The mechanic reads a spoke gauge at the tip of this piece. Datum is the axis of the M3 screw that holds it, 161.5 mm from the lever's pivot.

Scale marks begin 5.5 mm outward from the datum, the longer ones at 4.75 mm, and lie about 2 mm apart. The tip should just overlap the short ones. The pointer sits on a spacer nose 4.8 mm across. It must also keep a loose washer with a 5.1 mm hole from coming off that nose. The screw comes from behind and ends 3 mm past the nose; nothing may stand out in front of the pointer. It carries no load beyond the screw's clamp, but gets knocked in a drawer and handled with wet fingers. Yearly need: 3,000.

An equilateral triangle with 11.5 mm sides does all three jobs. Its tip lies 6.3 mm from the screw, 0.8 mm over the short marks. Its flats are 3.3 mm from the screw, beyond the washer hole's 2.55 mm radius, so the washer stays on.

The piece is 3 mm stainless 304, laser cut, then drilled and tapped M3, so it is its own nut and the screw ends flush. The hole is countersunk to 4.4 mm at the front.

The tip has a 0.3 mm radius, fine enough to split marks 2 mm apart without being sharp. The two rear corners have 0.8 mm.

The part in FreeCAD (millimetres):

```python
"""Pointer."""

from math import cos, sin, radians
import FreeCAD as App
import Part
from FreeCAD import Vector

M3 = 3
POINTER_SIDE, POINTER_R, POINTER_HEEL_R, POINTER_SINK = 11.5, 0.3, 0.8, 4.4
POINTER_T = 3


def upright_edges(shape):
    return [
        e for e in shape.Edges
        if e.BoundBox.XLength < 1e-4 and e.BoundBox.YLength < 1e-4
    ]


def pointer_blank():
    r = POINTER_SIDE / cos(radians(30)) / 2
    points = [
        Vector(r * cos(radians(a)), r * sin(radians(a)), 0)
        for a in (0, 120, 240)
    ]
    outline = Part.makePolygon(points + points[:1])
    blank = Part.Face(outline).extrude(Vector(0, 0, POINTER_T))

    heel = [e for e in upright_edges(blank) if e.CenterOfMass.x < 0]
    blank = blank.makeFillet(POINTER_HEEL_R, heel)
    tip = max(upright_edges(blank), key=lambda e: e.CenterOfMass.x)
    return blank.makeFillet(POINTER_R, [tip])


# a 90 degree countersink is as deep as its radius
sink_r = POINTER_SINK / 2
hole = Part.makeCylinder(M3 / 2, POINTER_T + 2, Vector(0, 0, -1))
sink = Part.makeCone(0, sink_r, sink_r, Vector(0, 0, POINTER_T - sink_r))

pointer = pointer_blank().cut(hole).cut(sink)

result = pointer
Part.show(result)
```
